We need the gear that drives a sliding carriage on a laboratory rig. It sits on a gearmotor shaft and meshes with an acetal rack below.

Measure everything from the motor's mounting face. The shaft is 5 mm in diameter and 19 long, with a flat 0.5 deep from 10 mm out to its end. The bracket and its screw heads fill the first 5 mm. The rack is 4.8 wide, from 6.2 to 11.0 mm out. It is module 0.8 with a 20 degree pressure angle, and its pitch line lies 8 mm below the shaft axis.

The motor gives 0.3 N m at 24 rpm, and its current limit allows 0.48 N m. The carriage should move at about 20 mm/s in both directions. There is no grease, and some toothpaste splash. The gear must come off for service. Two a year.

An 8 mm pitch radius at module 0.8 means 20 teeth, enough to avoid undercutting at 20 degrees. One turn moves the carriage 50.3 mm, so 24 rpm gives 20 mm/s.

At 0.48 N m the tooth load is 0.48 / 0.008 = 60 N. Brass carries that easily, runs dry against acetal and doesn't rust. The blank is turned and the bore reamed in one chucking, so the teeth run true to the shaft, and then it is hobbed.

The toothed part is 6.4 wide, which covers the 4.8 rack with 0.8 to spare on each side. Teeth are thinned by 0.08 mm for backlash. A 13 mm hub, 7 long, goes on the outer side, where the shaft has its flat. It is smaller than the 14 mm root circle, so the hob runs out over it. An M3 set screw in the hub bears on the flat.

The part in CadQuery (millimetres):

```python
"""Pinion. z = 0 is its toothed end, which sits 5.4 mm out from the motor's mounting face; z points away from the motor."""

from math import acos, cos, pi, radians, sin, tan
import cadquery as cq

MODULE, PINION_TEETH, PRESSURE_ANGLE, BACKLASH = 0.8, 20, 20, 0.08
PINION_W, PINION_HUB_D, PINION_HUB_L = 6.4, 13, 7
PINION_R = MODULE * PINION_TEETH / 2
MOTOR_SHAFT_D = 5
SET_SCREW_D = 3

base_r, root_r, tip_r = PINION_R * cos(radians(PRESSURE_ANGLE)), PINION_R - 1.25 * MODULE, PINION_R + MODULE


def involute(r):
    return tan(acos(base_r / r)) - acos(base_r / r)


def flank(r, side):
    half = (pi * MODULE / 2 - BACKLASH) / (2 * PINION_R) + involute(PINION_R) - involute(max(r, base_r))
    return r * cos(half), side * r * sin(half)


radii = [base_r + (tip_r - base_r) * k / 4 for k in range(5)]
tooth = (
    cq.Workplane("XY")
    .moveTo(*flank(root_r - MODULE, -1))
    .lineTo(*flank(base_r, -1))
    .spline([flank(r, -1) for r in radii[1:]], includeCurrent=True)
    .threePointArc((tip_r, 0), flank(tip_r, 1))
    .spline([flank(r, 1) for r in radii[-2::-1]], includeCurrent=True)
    .lineTo(*flank(root_r - MODULE, 1))
    .close()
    .extrude(PINION_W)
)
teeth = cq.Workplane("XY").polarArray(0, 0, 360, PINION_TEETH).eachpoint(lambda loc: tooth.val().moved(loc))

hub = cq.Workplane("XY", origin=(0, 0, PINION_W)).circle(PINION_HUB_D / 2).extrude(PINION_HUB_L)
bore = cq.Workplane("XY").circle(MOTOR_SHAFT_D / 2).extrude(PINION_W + PINION_HUB_L)
set_screw = (
    cq.Workplane("XZ", origin=(0, -PINION_HUB_D / 2, PINION_W + PINION_HUB_L / 2))
    .circle(SET_SCREW_D / 2)
    .extrude(-(PINION_HUB_D / 2 - 1.5))
)

result = (
    cq.Workplane("XY")
    .circle(root_r)
    .extrude(PINION_W)
    .union(teeth)
    .union(hub)
    .cut(bore)
    .cut(set_screw)
)
```
